We need a part that holds a robot's battery down in its well. Measure from the middle of the well, on the top face of the steel base plate. The battery is 136 mm wide across the robot, weighs 6.5 kg and rises 47 mm above the plate. A foam pad of 120 × 40 × 3 mm goes between your part and the battery's top, and should end up squeezed by about 1 mm.

The plate begins 74.5 mm either side of the middle and has an M5 thread at 86 mm on each side, on the cross line. Other units start 96 mm out. Terminals and plugs leave you 45 mm fore and aft of the line, and screws under a shelf reach down to 65 mm above the plate.

Design for the chassis being turned over and jolted: three times the battery's weight, 190 N. Indoor use. The battery must come out without disturbing its neighbours on the plate. 100 a year.

A strip bridging the battery does this with two screws, and folding it from sheet needs no tool. I take 2.28 mm mild steel, laser-cut, folded four times into a hat and powder-coated.

The underside of the top stands 49 mm above the plate. The battery ends at 47, so the 3 mm pad is squeezed by 1 mm and takes up the pack's tolerance. The legs are 143.4 mm apart inside, which leaves 3.7 mm beside the battery.

The strip is 44 mm wide, enough to back the 40 mm pad. Under 190 N spread over the top, treated as a simple beam between the legs, the moment is 190 × 0.146 / 8 = 3.5 N m. The section's modulus is 38 mm³, so the stress is about 91 MPa against a yield of 235.

The feet end 92 mm out, short of the neighbouring units, with 5.5 mm holes over the M5 threads and 4 mm corner radii. Every bend has an inner radius of one thickness.

The part in CadQuery (millimetres):

```python
"""Battery strap. x runs across the robot from the middle of the well; z runs up from the floor, so the base plate's top face lies at z = 121."""

import cadquery as cq

SHEET = 2.28
CLEAR = {3: 3.4, 4: 4.5, 5: 5.5, 6: 6.6}  # clearance holes
BASE_Z = 121
BOX_X = 74
BOX_FLANGE_X = 92
BOX_SCREW_X = 86
STRAP_W, STRAP_Z = 44, 170


def both(x, y):
    return [(x, y), (-x, y)]


def inner_bend(e):
    c = e.Center()
    return abs(c.x) < BOX_X + 0.01 and BASE_Z + 0.01 < c.z < STRAP_Z + 0.01


def outer_bend(e):
    c = e.Center()
    return abs(c.x) < BOX_X + 0.01 and not BASE_Z + 0.01 < c.z < STRAP_Z + 0.01


STRAP_SCREWS = both(BOX_SCREW_X, 0)

inside, foot, top = BOX_X - SHEET, BASE_Z + SHEET, STRAP_Z + SHEET
strap = (
    cq.Workplane("XZ")
    .polyline([
        (-BOX_FLANGE_X, BASE_Z), (-inside, BASE_Z), (-inside, STRAP_Z),
        (inside, STRAP_Z), (inside, BASE_Z), (BOX_FLANGE_X, BASE_Z),
        (BOX_FLANGE_X, foot), (BOX_X, foot), (BOX_X, top),
        (-BOX_X, top), (-BOX_X, foot), (-BOX_FLANGE_X, foot),
    ])
    .close()
    .extrude(STRAP_W / 2, both=True)
)
strap = strap.edges("|Y").filter(inner_bend).fillet(SHEET)
strap = strap.edges("|Y").filter(outer_bend).fillet(2 * SHEET)
strap = strap.edges("|Z and (<X or >X)").fillet(4)

screws = (
    cq.Workplane("XY", origin=(0, 0, BASE_Z))
    .pushPoints(STRAP_SCREWS)
    .circle(CLEAR[5] / 2)
    .extrude(SHEET)
)

result = strap.cut(screws)
```
